This is the axle beam for the steered wheels of a small outdoor people carrier. It rocks about a lengthwise pivot in its middle. y is measured from the middle, z from the ground.

- Pivot: a tube, 42 in diameter, crosses the beam at z 148.
- Kingpins: vertical, at y ±385. Their upper and lower mounts need flat faces at z 193 and z 113.
- The knuckles sweep a radius of 54 round each kingpin, between those levels.
- On top stand stops at y ±140, spring posts 40 square at y ±210, and an angle sensor with two M4 screws at y ±19.
- The steering motor's bracket stands against one side, within y ±70, from z 173 up.

Each wheel, at y ±475, can push up with 1,710 N; double that for shocks. Expect water and grit. One a cart, 12 a year.

The largest moment is at the pivot, where the beam is also pierced: 1,710 N × 475 mm = 812 N m. A rectangular tube suits this, since it also gives the level faces that the kingpin mounts need, 80 apart.

I take 80 × 50 × 4 in S235. The 42.2 hole through both sides lies below mid-height and moves the neutral axis up by 2.8. The section modulus at the lower face is then about 16,900 mm³, so the stress is 48 MPa, and 96 with shocks. A stronger steel would gain nothing.

The hole lies 5 below mid-height and has 0.2 of play for the pivot tube. The width of 50 gives the 40 square spring posts a seat with room for a weld.

The tube is sawn to 650. Its ends stand 60 from the kingpins and clear the knuckles' sweep by about 6. The sensor's two M4 threads are tapped straight into the 4 mm wall.

CAD program (FreeCAD, mm):

```python
"""Steering beam; its origin lies in its middle, 153 above the ground."""

import FreeCAD as App
import Part
from FreeCAD import Vector

PIVOT_Z = 148
PIVOT_TUBE_HOLE = 42.2
BEAM = (80, 50, 4)
BEAM_Z = 113
BEAM_L = 650
ANGLE_SCREW_Y = 19
SIDES = (1, -1)


def drill(shape, points, way, d, depth):
    """Holes into the shape, from points on its skin."""
    return shape.cut([Part.makeCylinder(d / 2, depth, p, way) for p in points])


def tube_radius(size):
    return 1.5 * size[2]


def rounded_bar(w, h, length, radius):
    """Bar along Y, w high and h wide, with its long edges rounded."""
    bar = Part.makeBox(h, length, w, Vector(-h / 2, -length / 2, -w / 2))
    long_edges = [e for e in bar.Edges if abs(e.Length - length) < 1e-6]
    return bar.makeFillet(radius, long_edges)


def tube(size, length):
    w, h, wall = size
    outside = rounded_bar(w, h, length, tube_radius(size))
    inside = rounded_bar(w - 2 * wall, h - 2 * wall, length, tube_radius(size) - wall)
    return outside.cut(inside)


beam = tube(BEAM, BEAM_L)
beam = drill(beam, [Vector(-BEAM[1] / 2, 0, PIVOT_Z - BEAM_Z - BEAM[0] / 2)], Vector(1, 0, 0), PIVOT_TUBE_HOLE, BEAM[1])
beam = drill(beam, [Vector(0, s * ANGLE_SCREW_Y, BEAM[0] / 2) for s in SIDES], Vector(0, 0, -1), 4, BEAM[2])

result = beam
Part.show(result)
```
